This is the base of a bench blotting unit, 200 a year; positions are in mm from its centre. On it lies an electrode, 214x214x1, held at its edges by M5x8 screws with 9.5 mm heads at (-98, 110), (-8, 110), (98, 110), (110, 8) and the four opposite points, while three M10 studs enter 20 mm deep at (-128.5, 0) and (128.5, ±128.5), each pulled by up to 1000 N; a strip 0.5 thick and 2 wide runs from an 8 mm eye, clamped on a bonded 6x8 bush at (78.5, 128.5), down 11.8 mm to an 8x10 pad under the electrode at y = 96 to 106. The lid's skirt is 280 mm inside, its electrode hangs 9 mm below its top plate, which must land on the base at a gap of 2 mm, and the base must catch 50 ml of buffer with 20% methanol at up to 60 °C.

Liquid must not escape, so the tray is milled from one piece of cast acrylic with blind holes only, then annealed against crazing. At 274 mm square it clears the skirt by 3 mm a side. The 17 mm rim leaves 3.5 mm of wall on both sides of an M10 thread. The stud holes are drilled 24.5 mm deep in the 28 mm height, which leaves a 3.5 mm floor.

The electrode's bed is at 16 mm, so the rim stands 11 mm above its face: the lid's 9 mm plus the 2 mm gap. The bed is 210 mm square, so the plate overhangs by 2 mm and drips into the gutter. At 6 mm deep, this holds about 75 ml.

Round ears carry the screws. Their outer halves rise 0.9 mm as heels, so a head pinches the 1 mm plate by 0.1 mm and then stops. Recesses 0.7 mm deep take the strip's eye and pad, and both are open to the gutter so that they drain.

The model, in CadQuery:

```python
"""Tray."""

import cadquery as cq

TRAY = 274
TRAY_H = 28
CORNER_R = 3
TRAY_EDGE_R = 1.5
WELL = 240
WELL_R = 3  # the well's corners are round
FLOOR_T = 10
PLATE = 214
PLATE_T = 1
BED, BED_R = 210, 1.5  # the plate overhangs it, so that buffer drips into the gutter and not under the plate
EAR_D, EAR_ROOT_R = 10, 3
PINCH = 0.1  # twice the sheet's tolerance
HEEL_H = PLATE_T - PINCH
ANODE_BED_Z = 16  # the gutter round it holds about 75 ml
SCREW_OUT, SCREW_END, SCREW_MID = 110, 98, 8
ANODE_SCREWS = [(s * x, s * y) for s in (1, -1) for x, y in
                ((-SCREW_END, SCREW_OUT), (-SCREW_MID, SCREW_OUT), (SCREW_END, SCREW_OUT), (SCREW_OUT, SCREW_MID))]
SCREW_D, SCREW_PITCH = 5, 0.8
SCREW_L = 8
STUD_D = 10
STUD_PITCH = 1.5
STUD_IN = 20
STUD_AT = (TRAY + WELL) / 4
STUDS = [(-STUD_AT, 0), (STUD_AT, STUD_AT), (STUD_AT, -STUD_AT)]
PIN_TO_STUD = 50
ANODE_PIN = (STUD_AT - PIN_TO_STUD, STUD_AT)
BUSH_L = 8
BUSH_SEAT_D = 6.1
LINK_W = 2
LINK_KNEE = 9.5  # from the eye's centre to the strip's first bend
EYE_D = 8
PAD_W, PAD_L = 8, 10
LINK_PLAY, PAD_SEAT_R, SEAT_DEPTH = 0.5, 1.5, 0.7
EYE_SEAT_D, EYE_SEAT_Z = EYE_D + 2 * LINK_PLAY, TRAY_H - SEAT_DEPTH
PAD_FROM = STUD_AT - PLATE / 2 + 1  # from the eye's centre to the pad, just under the electrode's edge
RUN_OUT = 1.5  # pitches by which a tap passes the screw's tip, and its drill passes the tap


def tapped(points, z, d, pitch, screw):
    """Blind threads from z down, for so long a screw."""
    top = cq.Workplane(origin=(0, 0, z)).pushPoints(points)
    thread = top.circle(d / 2).extrude(-(screw + RUN_OUT * pitch))
    drill = (
        cq.Workplane(origin=(0, 0, z))
        .pushPoints(points)
        .circle((d - pitch) / 2)
        .extrude(-(screw + 2 * RUN_OUT * pitch))
    )
    return thread.union(drill)


def electrode_bed(screws, height, size=BED):
    """An electrode's bed on the floor, with a round ear for each screw and a radius at the ears' roots."""
    ears = cq.Workplane().pushPoints(screws).circle(EAR_D / 2 + EAR_ROOT_R).extrude(FLOOR_T)
    return (
        cq.Workplane()
        .rect(size + 2 * EAR_ROOT_R, size + 2 * EAR_ROOT_R)
        .extrude(FLOOR_T)
        .edges("|Z")
        .fillet(BED_R + EAR_ROOT_R)
        .union(ears)
        .faces(">Z")
        .wires()
        .toPending()
        .offset2D(-EAR_ROOT_R)
        .extrude(height, combine=False)
    )


def eye_seat():
    """The recess in the rim that takes the link's eye and neck."""
    return (
        cq.Workplane(origin=(*ANODE_PIN, EYE_SEAT_Z))
        .circle(EYE_SEAT_D / 2)
        .extrude(SEAT_DEPTH)
        .moveTo(0, -LINK_KNEE / 2)
        .rect(LINK_W + 2 * LINK_PLAY, LINK_KNEE)
        .extrude(SEAT_DEPTH)
    )


def pad_seat():
    """The recess in the anode bed that takes the link's pad."""
    return (
        cq.Workplane(origin=(ANODE_PIN[0], STUD_AT - PAD_FROM - PAD_L - LINK_PLAY, ANODE_BED_Z - SEAT_DEPTH))
        .box(PAD_W + 2 * LINK_PLAY, 2 * PAD_L, SEAT_DEPTH, centered=(True, False, False))
        .edges("|Z")
        .fillet(PAD_SEAT_R)
    )


well = (
    cq.Workplane(origin=(0, 0, FLOOR_T))
    .rect(WELL, WELL)
    .extrude(TRAY_H)
    .edges("|Z")
    .fillet(WELL_R)
)
plate_seat = (
    cq.Workplane(origin=(0, 0, ANODE_BED_Z))
    .rect(2 * SCREW_OUT, 2 * SCREW_OUT)
    .extrude(HEEL_H)
)
bush_seat = (
    cq.Workplane(origin=(*ANODE_PIN, EYE_SEAT_Z))
    .circle(BUSH_SEAT_D / 2)
    .extrude(-BUSH_L)
)

tray = (
    cq.Workplane()
    .rect(TRAY, TRAY)
    .extrude(TRAY_H)
    .edges("|Z")
    .fillet(CORNER_R)
    .faces("<Z")
    .edges()
    .fillet(TRAY_EDGE_R)
    .cut(well)
    .union(electrode_bed(ANODE_SCREWS, ANODE_BED_Z + HEEL_H - FLOOR_T))
    .cut(plate_seat)
    .cut(eye_seat())
    .cut(pad_seat())
    .cut(tapped(ANODE_SCREWS, ANODE_BED_Z + HEEL_H, SCREW_D, SCREW_PITCH, SCREW_L))
    .cut(tapped(STUDS, TRAY_H, STUD_D, STUD_PITCH, STUD_IN))
    .cut(bush_seat)
)

result = tray
```
